A drone's right front arm is a channel open below, 9.3 mm wide inside, and this part closes it; zero is on the rotor axis at the closed pod's underside, 1 mm below the arm's own lower edge, with x outboard and z up. The channel runs inboard to a hinge ring 11.5 mm across at (−83.6, −5.3), has posts piloted for 1.4 mm screws, with heads 2.7 mm across and 1.16 mm high, ending at z = 3.7 at x = −63.6 and −35.8, and a rib at x = −50.8 that must pinch 1 mm wires under z = 3.0 and 0.6 mm wires under z = 2.6. The pod is 20.6 mm across, with an 8.5 mm motor ending at z = −1.2, 8.55 mm inboard, which needs cooling air; a 15.8 mm lamp dome whose 17.8 mm flange must rest at z = 1; a leg tenon 7.8 mm wide from x = 6.2 to 9.1; and the leg's screw at x = 12.2. Plan for 100,000 a year, used dry.

The cover is one ABS moulding from a two-plate mould. Its strip is 1.1 mm thick and fits inside the channel with 0.1 mm a side. The top face, at z = 2.1, leaves 0.9 mm under the rib for the 1 mm wires and 0.5 mm for the 0.6 mm ones, so both are pinched by 0.1 mm.

Two cups rise to the arm's posts and sink the screw heads. At the pod the strip becomes a ring 1 mm thick. Its opening is about 16 mm across, so the dome passes through and its flange rests on the edge. The ring is notched for the leg's tenon and carries a tab with a hole for the leg's screw.

The motor reaches below the pod, so a bump closes it in down to z = −3.1. A hollow in its floor lets the lamp's wires pass under the motor. Five slots, 4.6 × 0.65 mm, admit air 20 mm inboard.

The part in CadQuery (millimetres):

```python
"""Right front cover. The origin is on the hinge axis, at the height of the brief's zero; the rotor axis is at (83.6, 5.3).
The left cover is built first, with its rotor axis at y = -5.3, and mirrored at the end."""

import math
import cadquery as cq

WALL = 1.1
DRAFT, BOSS_DRAFT = 1.0, 0.6
PLAY = 0.2
CLEAR_D = 1.6
HEAD_BORE_D = 3.2
CUP_D = 5.2
FRONT = dict(length=83.6, offset=-5.3, width=11.5, screws=(20.0, 47.8))
ARM_Z = 1.0
ARM_DRAFT = 1.5
KNEE_X = 9.0  # where the front arm turns in to its ring
FRONT["horn_x"] = 2.7  # the cover's horns end here, clear of the radii beside the ring
POD_R = 10.3
LUG_X, LUG_D = 12.2, 5.2
ARM_VENT_X, ARM_VENT, ARM_VENT_PITCH, ARM_VENTS = -20.0, (4.6, 0.65), 1.65, 5
DOME_R = 7.9
DOME_TIP_R = 4.8
DOME_Z = -4.6
LEG_TOP = (6.2, POD_R, 5.0)
TENON_PLAN, TENON_H, TENON_DRAFT, TENON_PLAY = [(LEG_TOP[0], 3.9), (8.0, 3.9), (9.1, 1.3)], 9.0, 1.7, 0.05  # the leg's root in the pod, half of it
MODULE = 0.3
GEAR_TEETH = 48
PINION_TEETH = 9
MOTOR_X = -MODULE * (GEAR_TEETH + PINION_TEETH) / 2
MOTOR_D = 8.5
MOTOR_Z = -1.2
WELL_R, WELL_END_X, WELL_Z, WIRE_GROOVE = 5.4, -16.8, -3.1, (3.2, 0.9)  # the bump under the motor holds the wires and a moulded floor


def tan(degrees):
    return math.tan(math.radians(degrees))


def box_plan(x0, x1, y0, y1):
    return [(x0, y0), (x1, y0), (x1, y1), (x0, y1)]


def outline(points, r=0.0, inset=0.0, z=0.0):
    """A level wire through corners (x, y) or (x, y, radius), drawn in by inset."""
    if sum(a[0] * b[1] - a[1] * b[0] for a, b in zip(points, [*points[1:], points[0]])) < 0:
        points = points[::-1]
    corners = []
    for k, p in enumerate(points):
        before, here, after = (cq.Vector(q[0], q[1], z) for q in (points[k - 1], p, points[(k + 1) % len(points)]))
        u, v = (here - before).normalized(), (after - here).normalized()
        turn = math.atan2(u.cross(v).z, u.dot(v))
        inward = cq.Vector(-u.y - v.y, u.x + v.x, 0).normalized()
        here = here + inward * (inset / math.cos(turn / 2))
        radius = p[2] if len(p) > 2 else r
        if radius:
            radius = max(radius - math.copysign(1, turn) * inset, 0.2)
            reach, rise = radius * math.tan(abs(turn) / 2), radius * (1 / math.cos(turn / 2) - 1)
            corners.append((here - u * reach, here + inward * math.copysign(rise, turn), here + v * reach))
        else:
            corners.append((here,))
    edges = []
    for corner, following in zip(corners, [*corners[1:], corners[0]]):
        if len(corner) > 1:
            edges.append(cq.Edge.makeThreePointArc(*corner))
        edges.append(cq.Edge.makeLine(corner[-1], following[0]))
    return cq.Wire.assembleEdges(edges)


def drafted(points, z0, z1, r=0.0, inset=0.0, draft=DRAFT):
    """The outline at z0, drawn to z1 and narrowing on the way."""
    return cq.Solid.makeLoft([outline(points, r, inset, z0), outline(points, r, inset + abs(z1 - z0) * tan(draft), z1)], True)


def boss(at, d, tip, root):
    """A boss or counterbore that is d across at its tip and widens toward its root."""
    high = tip - root
    return cq.Solid.makeCone(d / 2 + high * tan(BOSS_DRAFT), d / 2, high, cq.Vector(*at, root))


def beam_plan(arm):
    near, far = arm["offset"] - arm["width"] / 2, arm["offset"] + arm["width"] / 2
    return [(0, far), (-3.4, -4.0), (KNEE_X, near, 3), (arm["length"], near), (arm["length"], far)]


def tail_plan(end):
    """The outline round the motor, which narrows to its inboard end."""
    return [(MOTOR_X + WELL_R, -WELL_R, WELL_R - 0.1), (MOTOR_X + WELL_R, WELL_R, WELL_R - 0.1), (MOTOR_X - 1.8, WELL_R, 4), (end, 2.4, 2), (end, -2.4, 2), (MOTOR_X - 1.8, -WELL_R, 4)]


def leg_tenon(top=TENON_H, play=0.0):
    plan = [*((x, -y) for x, y in TENON_PLAN), *TENON_PLAN[::-1]]
    return drafted(plan, 0, top, r=0.6, inset=-play, draft=TENON_DRAFT)


def motor_well():
    rows = [(ARM_Z, 0), (MOTOR_Z - 0.5, 0.05), (MOTOR_Z - 1.3, 0.6), (WELL_Z, 1.6)]
    return cq.Solid.makeLoft([outline(tail_plan(WELL_END_X), inset=drawn, z=z) for z, drawn in rows], True)


def wire_groove():
    """The lamp wires' way out of the dome."""
    wide, deep = WIRE_GROOVE
    return drafted(box_plan(MOTOR_X, -2, -wide / 2, wide / 2), MOTOR_Z - deep, 3, r=0.8, draft=-DRAFT)


def dome_room():
    profile = [(0, DOME_Z + 1.2), (DOME_TIP_R + 0.9, DOME_Z + 1.2), (DOME_R - 0.17, -0.97), (DOME_R + 0.1, 0), (DOME_R + 0.12, 2), (0, 2)]
    return cq.Workplane("XZ").polyline(profile).close().revolve(360, (0, 0), (0, 1)).val()


def well_rooms():
    """The room in the cover: a hollow under the motor, where the lamp wires lie free, a ramp up to the channel, and the dome's seat."""
    wall = WELL_R - (MOTOR_D + PLAY) / 2
    rows = [(MOTOR_Z - WIRE_GROOVE[1], wall + 0.9, 0), (MOTOR_Z - 0.1, wall, 0), (ARM_Z + 0.2, wall - 0.05, 0), (3, wall - 0.1, 1.4)]
    hollow = cq.Solid.makeLoft([outline(tail_plan(WELL_END_X - ramp), inset=drawn, z=z) for z, drawn, ramp in rows], True)
    return [hollow, wire_groove(), dome_room()]


def make_arm_cover(arm):
    x, y = arm["length"], arm["offset"]
    pod = cq.Location(cq.Vector(x, y, 0))
    seat = ARM_Z + 1.6
    screws = [(screw_x, y) for screw_x in arm["screws"]]

    # the strip that closes the channel
    cover = (
        cq.Workplane(obj=drafted(beam_plan(arm), ARM_Z, ARM_Z + WALL, inset=WALL + 0.1, draft=ARM_DRAFT))
        .cut(cq.Workplane("XY").circle((arm["width"] + 0.8) / 2).extrude(9))
        .cut(cq.Workplane("XY", origin=(x + MOTOR_X - 4.4, 0, 0)).box(50, 40, 9, centered=(False, True, False)))
        .cut(drafted(box_plan(-10, arm["horn_x"], -10, 10), 0, 9, draft=-DRAFT))
    )
    vents = (
        cq.Workplane("XY", origin=(x + ARM_VENT_X, y, 0))
        .rarray(1, ARM_VENT_PITCH, 1, ARM_VENTS)
        .rect(*ARM_VENT)
        .extrude(3)
    )
    cover = cover.cut(vents)

    # the ring round the dome, the lug, and the bump under the motor
    ring = cq.Workplane("XY", origin=(x, y, 0)).circle(POD_R).extrude(ARM_Z)
    lug = (
        cq.Workplane("XY", origin=(x + POD_R - 1.6, y, 0))
        .box(LUG_X + LUG_D / 2 - (POD_R - 1.6), LUG_D, ARM_Z, centered=(False, True, False))
        .edges("|Z and >X")
        .fillet(LUG_D / 2 - 0.1)
    )
    bridge = cq.Workplane("XY", origin=(x + WELL_END_X - 0.5, y, ARM_Z - 0.4)).box(2.5, 7.2, 0.5, centered=(False, True, False))
    cover = cover.union(ring.union(lug)).union(motor_well().moved(pod)).union(bridge)
    for room in well_rooms():
        cover = cover.cut(room.moved(pod))

    # the screw cups, with their counterbores and clearance holes
    for at in screws:
        cover = cover.union(boss(at, CUP_D, seat + WALL, ARM_Z + WALL / 2))
    for at in screws:
        cover = cover.cut(boss(at, HEAD_BORE_D, seat, ARM_Z - 0.5))
    cover = cover.cut(cq.Workplane("XY", origin=(0, 0, seat)).pushPoints(screws).circle(CLEAR_D / 2).extrude(WALL + 0.05))
    cover = cover.cut(cq.Workplane("XY", origin=(x + LUG_X, y, -1)).circle(CLEAR_D / 2).extrude(3))

    return cover.cut(leg_tenon(play=2 * TENON_PLAY).moved(pod))


result = make_arm_cover(FRONT).mirror("XZ")
```
